One sheet of the iron core of a ten-pole servo motor's stator. The core is 46.9 mm long; some 8.04 million sheets are needed a year.

Measured from the shaft axis:
- The rotor is 43 mm across, with a 0.5 mm air gap.
- Twelve coils, one to a tooth, each of 34 turns of 0.95 mm wire. They are wound in neat layers and fill about half the slot with copper, so the winder needs free access to each tooth's sides.
- Each coil's bobbin has a 2.5 x 1.1 mm tenon, long side radial, centred at radius 34.3.
- The core is moulded into an 80 mm square resin body with at least 1.2 mm of skin. Its corners are open outside 51 mm flats.
- Four M4 tie bolts pass in 4.5 mm holes at (22, 36.5), repeated each quarter turn.
- A 1.5 mm earth pin is pressed in at (-2.2, 36.6).
- The field alternates at 250 Hz, 500 Hz at top speed.

Free access to the teeth decides this sheet. In a closed ring the wire must come through the slot mouths, so I make the ring a chain. Behind eleven slots a fine cut runs out to a 1 mm relief hole and leaves a 0.5 mm web that bends. The twelfth cut goes right through, into a groove for the closing weld.

At 250 to 500 Hz thin sheet keeps iron loss down: M270-35A, 0.35 mm, stamped in a progressive die. A half-sheared peg on each tooth, 1.5 mm across and 0.15 mm high, locks the sheets together as they stack. With pegs on every sheet, each core would also lock onto the next one in the die. So the die has a second setting: on one sheet in 134, the end one whose pegs would stand out of the core, it punches 1.5 mm holes right through in their place. The neighbouring sheet's pegs reach 0.15 mm into these holes, which are 0.35 mm deep, and hold the end sheet without standing out of it. The program builds both sheets; its result is the one with pegs.

The teeth are 6.4 mm wide. The slots are 10.2 mm deep and open into the 44 mm bore through 2.8 mm mouths. The outline is 77.4 mm across, which leaves 1.3 mm of skin. Notches of 3.7 mm radius at the tie bolts leave 1.45 mm of resin between each hole and the iron. Four 2 mm holes serve as pilots for the die and the winding fixture.

The model, in FreeCAD:

```python
"""Stator lamination."""

import math
import FreeCAD as App
import Part
from FreeCAD import Vector

TIE_AT = (22, 36.5)  # tie bolts, repeated each quarter turn
TEETH = 12
SHEET = 0.35
CORE_HALF, CORE_FLAT, CORE_COVE = 38.7, 24, 6.5
CORE_NOTCH_R = 3.7  # clears a tie bolt
CORE_HOLE_AT, CORE_HOLE_D = (-16, 36), 2  # pilots of the die and of the winding fixture
HINGE_WEB, HINGE_HOLE, HINGE_CUT = 0.5, 1, 0.02  # strip that bends, relief hole behind it, and the lanced cut from there to the slot
SEAM_ANGLE, SEAM_GROOVE = 90, 2.4  # this cut runs right through, into a groove that takes the weld
LOCK_D, LOCK_H, LOCK_AT = 1.5, 0.15, 28  # half-sheared pegs lock each sheet in the next as the die stacks them
STATOR_BORE = 44
TOOTH_W, SLOT_MOUTH, SLOT_R = 6.4, 2.8, 0.2
SHOE_BACK, YOKE_FACE = 23.45, 33.65  # from the axis, along a tooth
TENON = (1.2, 2.6, 2.5)
TENON_AT = 34.3
CORE_PIN_AT = (-2.2, 36.6)
CORE_PIN_D = 1.5


def turned(corner, degrees):
    """A corner (x, y, radius if any) turned about the axis."""
    x, y, a = corner[0], corner[1], math.radians(degrees)
    return (x * math.cos(a) - y * math.sin(a), x * math.sin(a) + y * math.cos(a), *corner[2:])


def around(corners, count=4):
    return [turned(corner, 360 * k / count) for k in range(count) for corner in corners]


def outline(corners):
    """A face through corners (x, y) or (x, y, radius)."""
    points = [Vector(c[0], c[1], 0) for c in corners]
    ends, arcs = [], []
    for i, corner in enumerate(corners):
        point = points[i]
        radius = corner[2] if len(corner) > 2 else 0
        if not radius:
            ends.append((point, point))
            arcs.append(None)
            continue
        back = (points[i - 1] - point).normalize()
        ahead = (points[(i + 1) % len(points)] - point).normalize()
        half = back.getAngle(ahead) / 2
        length = radius / math.tan(half)
        start, end = point + back * length, point + ahead * length
        middle = point + (back + ahead).normalize() * (radius / math.sin(half) - radius)
        ends.append((start, end))
        arcs.append(Part.Arc(start, middle, end).toShape())
    edges = []
    for i, arc in enumerate(arcs):
        if arc:
            edges.append(arc)
        edges.append(Part.LineSegment(ends[i][1], ends[(i + 1) % len(ends)][0]).toShape())
    return Part.Face(Part.Wire(edges))


NOTCH_X, NOTCH_Y = TIE_AT[0] - CORE_NOTCH_R, TIE_AT[1] - CORE_NOTCH_R
CORE_OUTLINE = around([(CORE_HALF, CORE_FLAT, 0.5), (CORE_FLAT, CORE_FLAT, CORE_COVE), (CORE_FLAT, NOTCH_Y, 0.5),
                       (NOTCH_X, NOTCH_Y, CORE_NOTCH_R), (NOTCH_X, CORE_HALF, 0.5)])


def on_tooth(points):
    """Points given on a tooth along +Y, on each of the twelve."""
    return [turned(point, 360 * (k + 0.5) / TEETH - 90) for k in range(TEETH) for point in points]


HALF_PITCH = 180 / TEETH
SLOT_DEPTH = YOKE_FACE / math.cos(math.radians(HALF_PITCH))


def slot_corners():
    """One slot, about +Y; its mouth runs on into the bore."""
    neck = (SHOE_BACK - SLOT_MOUTH / 2 * math.sin(math.radians(HALF_PITCH))) / math.cos(math.radians(HALF_PITCH))
    side = [(SLOT_MOUTH / 2, STATOR_BORE / 2 - 1, SLOT_R), (SLOT_MOUTH / 2, neck, SLOT_R),
            turned((-TOOTH_W / 2, SHOE_BACK, SLOT_R), -HALF_PITCH), turned((-TOOTH_W / 2, YOKE_FACE, SLOT_R), -HALF_PITCH)]
    return [*side, (0, SLOT_DEPTH), *[(-x, y, r) for x, y, r in side[::-1]]]


def hinge_radius(angle):
    """How far out on a slot's middle line the relief hole lies: one web inside the core's flat, or inside a tie bolt's notch."""
    inset, a = HINGE_WEB + HINGE_HOLE / 2, angle % 90
    if a < 45:
        return (CORE_HALF - inset) / math.cos(math.radians(a))
    along, across = turned(TIE_AT, -a)
    return along - math.sqrt((CORE_NOTCH_R + inset) ** 2 - across ** 2)


SLOT_ANGLES = [360 * k // TEETH for k in range(TEETH)]
HINGES = [turned((hinge_radius(angle), 0), angle) for angle in SLOT_ANGLES if angle != SEAM_ANGLE]
SEAM_AT = turned((CORE_HALF, 0), SEAM_ANGLE)
YOKE_CUTS = [(angle, 0.05 + (CORE_HALF - SEAM_GROOVE / 2 if angle == SEAM_ANGLE else hinge_radius(angle) - HINGE_HOLE / 2)) for angle in SLOT_ANGLES]  # angle, and radius at which it ends


def cylinder(diameter, height, at, z=0):
    return Part.makeCylinder(diameter / 2, height, Vector(at[0], at[1], z))


def about_axis(shape, degrees):
    return shape.rotated(Vector(0, 0, 0), Vector(0, 0, 1), degrees)


def make_stator_lamination():
    up = Vector(0, 0, SHEET)
    sheet = outline(CORE_OUTLINE).extrude(up)

    cuts = [cylinder(STATOR_BORE, SHEET, (0, 0))]
    slot = outline(slot_corners()).extrude(up)
    cuts += [about_axis(slot, angle) for angle in SLOT_ANGLES]
    cuts += [cylinder(CORE_HOLE_D, SHEET, at) for at in around([CORE_HOLE_AT])]
    cuts.append(cylinder(CORE_PIN_D, SHEET, CORE_PIN_AT))
    tenon = Part.makeBox(TENON[1], TENON[0], SHEET, Vector(TENON_AT - TENON[1] / 2, -TENON[0] / 2, 0))
    cuts += [about_axis(tenon, angle + HALF_PITCH) for angle in SLOT_ANGLES]
    cuts += [cylinder(HINGE_HOLE, SHEET, at) for at in HINGES]
    cuts.append(cylinder(SEAM_GROOVE, SHEET, SEAM_AT))
    for angle, end in YOKE_CUTS:
        cut = Part.makeBox(end - YOKE_FACE, HINGE_CUT, SHEET, Vector(YOKE_FACE, -HINGE_CUT / 2, 0))
        cuts.append(about_axis(cut, angle))

    locks = on_tooth([(0, LOCK_AT)])
    cuts += [cylinder(LOCK_D, LOCK_H, at) for at in locks]
    pegs = [cylinder(LOCK_D, LOCK_H, at, SHEET) for at in locks]
    return sheet.cut(cuts).fuse(pegs).removeSplitter()


result = make_stator_lamination()
Part.show(result)
```
